We need a seat for the root of a drone's arm, made as two halves, one below the arm and one above. That makes 480 halves a year.

The arm is a tube 12 mm outside, midway between two metal plates 15 mm apart. From the hub's centre, u runs along the arm and v across. The tube starts at u = 31.5, where wires leave its open end, so keep that end free. The plates reach out to u = 69.3.

Three hexagonal posts, 4.7 mm across flats with corners pointing along the arm, join the plates at u 57, v ±8.6 and at u 36.3, v 0. The last one passes through the tube. Posts are 15 ±0.015 mm long and set the plates' distance. They must not turn while their screws are tightened to 0.6 N m.

At full thrust the tube pushes up with 372 N near u = 57 and down with 344 N near u = 36. It must sit without play through vibration and crashes.

Since the posts fix the plates' distance, the grip depends on the clamp's own height. I print the half in PA12 with 0.4 mm of stock, mill the cradle, then face the back from it. The floor under the tube comes to 1.54 ±0.02 mm. Two halves then pinch the tube by 0.08 mm, and a 0.6 mm gap keeps them from meeting first.

The tube rests mainly on two saddles, one at each post station. The outer one is 8 mm long, so 372 N over 8 x 12 mm is 3.9 MPa. The inner one is 8.4 mm long and loses some area to its post, so 344 N gives 4.5 MPa. Between them a web only 2.6 mm high saves mass, with 2.5 mm blends into both saddles.

Hexagonal pockets, 5 mm across flats, stop the posts turning. The side pockets come within 0.1 mm of the cradle, a skin too thin to print, so a slit opens them to it. The half is symmetric across the arm, and the same piece turned over serves above.

CAD program (build123d, mm):

```python
"""Arm clamp. The lower half, about the tube's axis; turned over, it is the upper half. With stock on back and cradle, it is the print."""

from build123d import *

AXIS_Z = 10
LEAD_IN = 0.3
PLATE_T = 2.5
PLATE_LOBE_R, PLATE_TIP_U = 4, 65.3
POST_AF = 4.7
SIDE_POST_U, SIDE_POST_V, ROOT_POST_U = 57, 8.6, 36.3
ARM_D = 12
ARM_CLAMP_H = AXIS_Z - PLATE_T
ROOT_BLOCK_L, ROOT_BLOCK_W, SPINE_W, SPINE_H = 8.4, 14.4, 8, 2.6
WAIST_U, WAIST_V, GUSSET_V, SADDLE_BLEND_R = 47, 6.5, 10.5, 2.5
ARM_CLAMP_GAP = 0.6  # keeps two halves, each printed to 0.25, apart until the plates seat on the posts
CRADLE_PINCH = 0.04  # each milled cradle stands so far into the tube, whose wall springs and keeps the grip
POST_POCKET_AF, POCKET_SLIT_W, POCKET_SLIT_H = POST_AF + 0.3, 3.4, 3
DOWN = (0, 0, -1)
TOP = (Align.CENTER, Align.CENTER, Align.MAX)
stock = 0

posts = [(SIDE_POST_U, -SIDE_POST_V), (SIDE_POST_U, SIDE_POST_V), (ROOT_POST_U, 0)]
back, joint = Plane.XY.offset(-ARM_CLAMP_H - stock), Plane.XY.offset(-ARM_CLAMP_GAP / 2)
window = (ROOT_POST_U + ROOT_BLOCK_L / 2, SIDE_POST_U - PLATE_LOBE_R)
with BuildPart() as clamp:
    with BuildSketch(back):  # two saddles, and the web between them
        with Locations((SIDE_POST_U, 0)):
            SlotCenterToCenter(2 * SIDE_POST_V, 2 * PLATE_LOBE_R, rotation=90)
        with Locations((ROOT_POST_U, 0)):
            RectangleRounded(ROOT_BLOCK_L, ROOT_BLOCK_W, 1)
        edge = [(ROOT_POST_U, WAIST_V), (WAIST_U, WAIST_V), (SIDE_POST_U, GUSSET_V)]
        Polygon(*[(u, -v) for u, v in edge], *edge[::-1], align=None)
    extrude(amount=ARM_CLAMP_H + stock - ARM_CLAMP_GAP / 2)
    with BuildSketch(Plane.XZ):  # the web is blended into both saddles
        with Locations((sum(window) / 2, 0)):
            RectangleRounded(window[1] - window[0], 2 * (ARM_CLAMP_H - SPINE_H), SADDLE_BLEND_R)
    extrude(amount=2 * GUSSET_V, both=True, mode=Mode.SUBTRACT)
    with BuildSketch(back):  # spine under the tube, out to the plate's tip
        with Locations(((SIDE_POST_U + PLATE_TIP_U) / 2, 0)):
            SlotCenterToCenter(PLATE_TIP_U - SIDE_POST_U, SPINE_W)
        Polygon((SIDE_POST_U, -GUSSET_V), (PLATE_TIP_U + 1, 0), (SIDE_POST_U, GUSSET_V), align=None)
    extrude(amount=SPINE_H + stock)
    with Locations((SIDE_POST_U, 0, CRADLE_PINCH)):
        Cylinder(ARM_D / 2 - stock, 2 * SIDE_POST_U, rotation=(0, 90, 0), mode=Mode.SUBTRACT)
    for place in posts:  # sleeves that keep the posts from turning, with a lead-in at both ends
        with BuildSketch(back):
            with Locations(place):
                RegularPolygon(POST_POCKET_AF / 2, 6, major_radius=False)
        extrude(amount=ARM_CLAMP_H + stock, mode=Mode.SUBTRACT)
        for mouth, more in ((joint, 0), (Plane(back.origin, z_dir=DOWN), stock)):
            with Locations(place), Locations(mouth):
                Cone(POST_POCKET_AF / 2 - 0.1, POST_POCKET_AF / 2 + 2 * LEAD_IN + more, 2 * LEAD_IN + 0.1 + more, align=TOP, mode=Mode.SUBTRACT)
    with Locations((SIDE_POST_U, 0)):  # the side sleeves open to the cradle, which leaves no skin between them
        Box(POCKET_SLIT_W, 2 * SIDE_POST_V, 2 * POCKET_SLIT_H, mode=Mode.SUBTRACT)

result = clamp.part
```
